This piece joins a motor shaft to a plastic rotor that users pull off for washing. Heights are from a datum plane, z up, in mm.

The shaft is 2.3 thick and ends at z −0.5. Motor screw heads reach z −8.1.

The rotor has a 6.06 bore up to z 14.5. Four sprung barbs reach in to radius 2.45, and their 45° upper faces start at z 0.95. They must pull the rotor down onto a 15° cone of radius 5.8 at z −1, widening downward to z −2.8. Below that are twelve teeth at 30° pitch, crests at radius 6.4, with 60° gaps out to radius 7.6.

It runs at up to 5,600 rpm and must run true. The rotor is pulled off with up to 25 N. Damp hands and detergent reach it. 10,000 a year.

True running comes first, so spindle and cone are turned in one setting, and the shaft's bore is cut with the finished spindle held in a collet. Aluminium 6061 cuts quickly and is anodised against damp.

The 6 mm spindle leaves 0.03 mm all round in the rotor's bore. Under it, a 4.5 mm neck would clear even unbent barbs by 0.2 mm. The 45° flank between the two ends at z 1.3, which keeps the barbs bent 0.2 mm and the rotor pressed on the cone.

Three milled flats, 3.7 mm from the axis, leave corners of 60° that fit the gaps between the rotor's teeth.

The bore is 2.28 mm, a 0.02 mm press on the shaft, which enters 6 mm. It is 6.3 mm deep, so the shaft doesn't bottom. The wall round it at the neck is 1.1 mm, the thinnest place. The hub ends at z −6.5, 1.6 mm above the screw heads.

The model, in FreeCAD:

```python
"""Hub."""

import FreeCAD as App
import Part
from FreeCAD import Vector
from math import cos, radians, sin, sqrt, tan

SHAFT_D = 2.3
SPINDLE_D = 6
SPINDLE_L = 14.7
NECK_D, FLANK_Z = 4.5, 1.3  # the barbs press on a 45 degree flank above the spindle's neck, and draw the rotor onto the cone
CONE_R, CONE_TOP, CONE_FOOT, CONE_LEAN = 5.8, -1, -3.2, 15  # centres the rotor
KEY_R, HUB_D, HUB_END = 7.4, 14.6, -6.5  # three sharp corners under the cone drive the rotor
HUB_BORE, HUB_BORE_L, HUB_DRILL = SHAFT_D - 0.02, 6.3, 2  # pressed on to a gauged height, with the shaft's rear end supported


def cone(z):
    """Radius and height of a point on the cone that centres the rotor."""
    return CONE_R + (CONE_TOP - z) * tan(radians(CONE_LEAN)), z


def at(r, z):
    """Point of a turned profile, on the -x side to keep the seam off the key's corners."""
    return Vector(-r, 0, z)


def revolve(wire):
    return Part.Face(wire).revolve(Vector(0, 0, 0), Vector(0, 0, 1), 360)


def make_hub():
    spindle, neck = SPINDLE_D / 2, NECK_D / 2

    flats_h = CONE_FOOT + 0.1 - HUB_END
    corners = [Vector(KEY_R * cos(radians(a)), KEY_R * sin(radians(a)), HUB_END) for a in (0, 120, 240)]
    key = Part.Face(Part.makePolygon(corners + corners[:1])).extrude(Vector(0, 0, flats_h))
    flats = Part.makeCylinder(HUB_D, flats_h, Vector(0, 0, HUB_END)).cut(key)

    fillet = 0.4
    mid = fillet * (1 - sqrt(0.5))
    profile = Part.makePolygon([
        at(neck, CONE_TOP + fillet), at(neck, FLANK_Z + neck - spindle), at(spindle, FLANK_Z),
        at(spindle, SPINDLE_L - 1), at(spindle - 0.5, SPINDLE_L), at(0, SPINDLE_L),
        at(0, HUB_END), at(HUB_D / 2, HUB_END), at(HUB_D / 2, CONE_FOOT),
        at(*cone(CONE_FOOT)), at(*cone(CONE_TOP - 0.3)), at(CONE_R - 0.3, CONE_TOP),
        at(neck + fillet, CONE_TOP),
    ])
    arc = Part.Arc(at(neck + fillet, CONE_TOP), at(neck + mid, CONE_TOP + mid), at(neck, CONE_TOP + fillet))
    hub = revolve(Part.Wire(profile.Edges + [arc.toShape()]))

    bore = revolve(Part.makePolygon([at(r, HUB_END + z) for r, z in (
        (0, 0), (HUB_BORE / 2 + 0.3, 0), (HUB_BORE / 2, 0.3), (HUB_BORE / 2, HUB_BORE_L), (HUB_DRILL / 2, HUB_BORE_L),
        (HUB_DRILL / 2, HUB_BORE_L + 0.5), (0, HUB_BORE_L + 1.1), (0, 0),
    )]))
    return hub.cut(bore).cut(flats)


result = make_hub()
Part.show(result)
```
